Each side of an artificial paw's hock has an open hole, 12.8 mm across, with the end of an elastic rod in it, which must be kept in and shielded from dirt; that makes 100 covers a year. The hole lies in the floor of a round recess, 16.4 mm across and 0.5 mm deep, in a flat cheek about 20 mm across, and the rod ends 0.2 mm below that floor. The cover carries no more than the rod's light sideways push, may stand up to 4 mm proud so as not to catch the other leg, and must come off in the workshop when the rod is changed.

With almost no load, a small PLA print bonded with cyanoacrylate is enough, and it needs no screws in the cheek.

A spigot 16 mm across and 0.4 mm high centres the cap in the recess, with 0.2 mm of room round it and 0.1 mm under it for glue. The rim is 17.6 mm across and hides the recess's edge. Its underside rises from the spigot at 45 degrees, so the cap prints on its bonded face without supports.

The whole cap is 3 mm thick and stands 2.6 mm proud. The outer edge is rounded by 1.2 mm, so it doesn't catch. A shallow dish leaves 2.1 mm in the middle.

For a change of rod, a slot 4 mm wide runs 1.8 mm in under the rim. A blade there breaks the bond without cutting into the cheek.

The part in build123d (millimetres):

```python
"""Cap. The bonded face is Z = 0."""

from build123d import *

CAP_D, CAP_T, CAP_EDGE_R = 17.6, 3, 1.2
CAP_SPIGOT_D, CAP_SPIGOT_L = 16, 0.4
DISH_D, DISH_FLOOR_D, DISH_DEPTH, DISH_R = 12.8, 8.2, 0.9, 8
PRY_W, PRY_DEPTH = 4, 1.8  # slot under the rim at -Y, the side that faces the ground on the leg, where a blade breaks the bond to change the rod

with BuildPart() as cap:
    with BuildSketch(Plane.XZ) as profile:
        with BuildLine():
            floor, brim = (DISH_FLOOR_D / 2, CAP_T - DISH_DEPTH), (DISH_D / 2, CAP_T)
            spigot, rim, lead_in = CAP_SPIGOT_D / 2, CAP_D / 2, CAP_SPIGOT_L / 2
            Polyline(
                floor, (0, floor[1]), (0, 0), (spigot - lead_in, 0), (spigot, lead_in), (spigot, CAP_SPIGOT_L),
                (rim, CAP_SPIGOT_L + rim - spigot), (rim, CAP_T), brim)
            RadiusArc(brim, floor, DISH_R)
        make_face()
        fillet(profile.vertices().group_by(Axis.X)[-1], CAP_EDGE_R)
    revolve(axis=Axis.Z)
    with Locations((0, PRY_DEPTH - rim, 0)):
        Box(PRY_W, PRY_DEPTH, CAP_SPIGOT_L + rim - spigot, align=(Align.CENTER, Align.MAX, Align.MIN), mode=Mode.SUBTRACT)

result = cap.part
```
